This is the fixed half of a pair of scissors that cuts pepper stalks up to 10 mm thick. From the pivot's axis, x along the cutting line, in mm: it lies on an aluminium finger whose top is 5 up, with M4 threads at (−8, −23) and (24, −17), and whose outer side tapers from y −30 at x 22 to −12 at x 52. It also steadies the 8 mm pivot pin. The blade swings 45° with its lower face 8 up, pressed down by a 120 N spring, and cuts at x 40 with up to 160 N. On the +y side a drive link passes at the same level, no nearer than y 15.5. Sap and wash water get everywhere. Thirty a year.

The blade slides on this part at every cut under 120 N, and sap is wet, so it has to be hard and stainless. I laser-cut it from 420 steel and harden it to 52 HRC. Heat warps thin plate, so both faces and the bore start with 0.25 mm of stock and are ground afterwards to 3 mm and 8 mm.

The cutting edge is straight, on y 0 from x 13 to 52, so the stalk at x 40 has steel on both sides. It is left square, which lasts longer than a bevel and lets the moving blade do the cutting.

Round the pivot the plate widens to y 13, which supports the pin close under the blade and stays 2.5 mm clear of the link. The outer side follows the finger, so no hard corner sticks out into the crop. Two 4.5 mm holes take the screws, both outside the blade's edge line.

The part in CadQuery (millimetres):

```python
"""Anvil."""

import cadquery as cq

CLEAR = {2.5: 2.9, 3: 3.4, 4: 4.5, 5: 5.5, 6: 6.6, 10: 11}

PLATE_HALF = 30
JAW_HALF = 5
JAW_TIP = 52
BLADE_T = 3
PIVOT_D = 8
ANVIL_SCREWS = [(-8, -23), (24, -17)]


def prism(points, start, end):
    """A prism through corners (x, y), or (x, y, radius) where they are rounded."""
    body = (
        cq.Workplane("XY")
        .workplane(offset=start)
        .polyline([p[:2] for p in points])
        .close()
        .extrude(end - start)
    )
    for x, y, radius in (p for p in points if len(p) == 3):
        corner = cq.selectors.NearestToPointSelector((x, y, (start + end) / 2))
        body = body.edges("|Z").edges(corner).fillet(radius)
    return body


ANVIL_BACK = -15
FINGER_FLANK = [(22, -PLATE_HALF, 5), (JAW_TIP, -12, 3)]

edge = [(ANVIL_BACK, -PLATE_HALF, 2), *FINGER_FLANK, (JAW_TIP, 0), (13, 0, 1), (13, 13, 11), (ANVIL_BACK, 13, 13)]

result = (
    prism(edge, JAW_HALF, JAW_HALF + BLADE_T)
    .faces(">Z")
    .workplane(origin=(0, 0, 0))
    .hole(PIVOT_D)
    .pushPoints(ANVIL_SCREWS)
    .hole(CLEAR[4])
)
```
